On the door side of a corner shower, this 1,830 mm upright is screwed to the tiles and carries a sliding channel that belongs to the door's frame. That channel's inner faces lie 1.5 and 80.5 mm behind the enclosure's front; its tips stand 19 mm from the wall, its cross web 92 mm, and it must slide at least 10 mm either way to suit a crooked wall before screws 34 mm from the wall lock it from the shower side. Plugs sit 30 mm behind the front, at mid-height and 787 mm above and below, with 7 mm collars 2 mm proud of the tiles; the part lives in warm, soapy water, takes its share of a 300 N lean on the enclosure, and is made 10,000 times a year.

A plain U that fits inside the sliding channel does the job. It is extruded in aluminium 6063-T6 with 1.5 mm walls, sawn, drilled and anodised. Outside it measures 78.5 mm, against 79 mm inside the channel, so the two slide with 0.5 mm of play.

The legs reach 69 mm from the wall. That leaves 23 mm before the channel's web, and the lock screws lie 35 mm behind the legs' tips, so they still find metal when the channel is drawn out. I leave the legs undrilled: the screws drill their own holes at the final setting.

The web stands 2 mm off the tiles to clear the plugs' collars. Besides the two legs there is a third foot at 59 mm. The wall screws at 30 mm then pull about midway between two feet, rather than bowing a web 77 mm wide.

The model, in CadQuery:

```python
"""Door jamb."""

import cadquery as cq

HEIGHT = 1830
WALL = 1.5
PLAY = 0.5
HALF = WALL / 2
CORNER_R = 0.4
FIX_PITCH = 787  # three screws up every joint
FIX_Z = (-FIX_PITCH, 0, FIX_PITCH)
CLEAR_D = 4.5
DEPTH = 82
DOOR_JAMB_L, FOOT_H, FOOT_Y, WALL_SCREW_Y = 69, 2, 59, 30
LEGS = (WALL + PLAY + HALF, DEPTH - WALL - HALF)  # middle of the legs, from the enclosure's front

low, high = LEGS
web_front, web_back = -FOOT_H, -FOOT_H - WALL
tip = HALF - DOOR_JAMB_L  # centre of the round tips at the far end of the legs

# The profile, with round tips on the legs and the foot
jamb = (
    cq.Workplane("XY")
    .workplane(offset=-HEIGHT / 2)
    .moveTo(tip, low - HALF)
    .lineTo(-HALF, low - HALF)
    .threePointArc((0, low), (-HALF, low + HALF))
    .lineTo(web_front, low + HALF)
    .lineTo(web_front, FOOT_Y - HALF)
    .lineTo(-HALF, FOOT_Y - HALF)
    .threePointArc((0, FOOT_Y), (-HALF, FOOT_Y + HALF))
    .lineTo(web_front, FOOT_Y + HALF)
    .lineTo(web_front, high - HALF)
    .lineTo(-HALF, high - HALF)
    .threePointArc((0, high), (-HALF, high + HALF))
    .lineTo(tip, high + HALF)
    .threePointArc((-DOOR_JAMB_L, high), (tip, high - HALF))
    .lineTo(web_back, high - HALF)
    .lineTo(web_back, low + HALF)
    .lineTo(tip, low + HALF)
    .threePointArc((-DOOR_JAMB_L, low), (tip, low - HALF))
    .close()
    .extrude(HEIGHT)
)

# The sharp corners along the web rounded, as the die needs
jamb = (
    jamb.edges("|Z")
    .edges(cq.selectors.BoxSelector((web_back - 0.1, 0, -1), (web_front + 0.1, DEPTH, 1)))
    .fillet(CORNER_R)
)

# Screw holes through the web
holes = (
    cq.Workplane("YZ", origin=(web_front, 0, 0))
    .pushPoints([(WALL_SCREW_Y, z) for z in FIX_Z])
    .circle(CLEAR_D / 2)
    .extrude(-WALL)
)

result = jamb.cut(holes)
```
